The debris basket of a pool robot has plastic walls, and its two long walls need a screen that holds back leaves, hair and sand down to 0.2 mm. The wall is moulded round the screen, which lies flat on the mould's core.

The flat part of the wall is 188 mm wide between its rounded corners, and the field for the screen is 104 mm high. In it are eight windows, four across and two up, each about 41 × 44.5 mm. They are parted by 5 mm bars, with a 5 mm border all round. Water flows outward at up to 11.5 m³/h through all the basket's screens together, and the owner hoses them clean. The need is 40,000 a year.

A woven polyester mesh with 180 micron openings stops 0.2 mm sand, bends without breaking when it is hosed, and takes up no water to speak of. It is 0.3 mm thick, so it adds nothing to the wall in which it lies.

One sheet covers all eight windows. Separate pieces would mean sixteen to place in the two long walls of every basket, instead of two, and each would need a border of its own. The sheet is 186 × 102 mm, 1 mm short of the field on each side, so it lies flat and does not ride up into the rounded corners. It still reaches 4 mm past the outermost windows, and there and along the 5 mm bars the plastic grips it.

The outline is a plain rectangle with 3 mm corners, which do not fray or fold as a sharp corner would. A steel-rule die cuts it from the roll.

The part in CadQuery (millimetres):

```python
"""Long mesh."""

import cadquery as cq

BASKET_HALF = 124
BASKET_CORNER = 30
MESH_T, MESH_LOW_Z, MESH_TOP_Z = 0.3, 56, 160

BASKET_LONG = 2 * (BASKET_HALF - BASKET_CORNER)
MESH_H = MESH_TOP_Z - MESH_LOW_Z

width = BASKET_LONG
height = MESH_H

mesh = (
    cq.Workplane("XY")
    .box(width - 2, height - 2, MESH_T, centered=(True, True, False))
    .edges("|Z")
    .fillet(3)
)

result = mesh
```
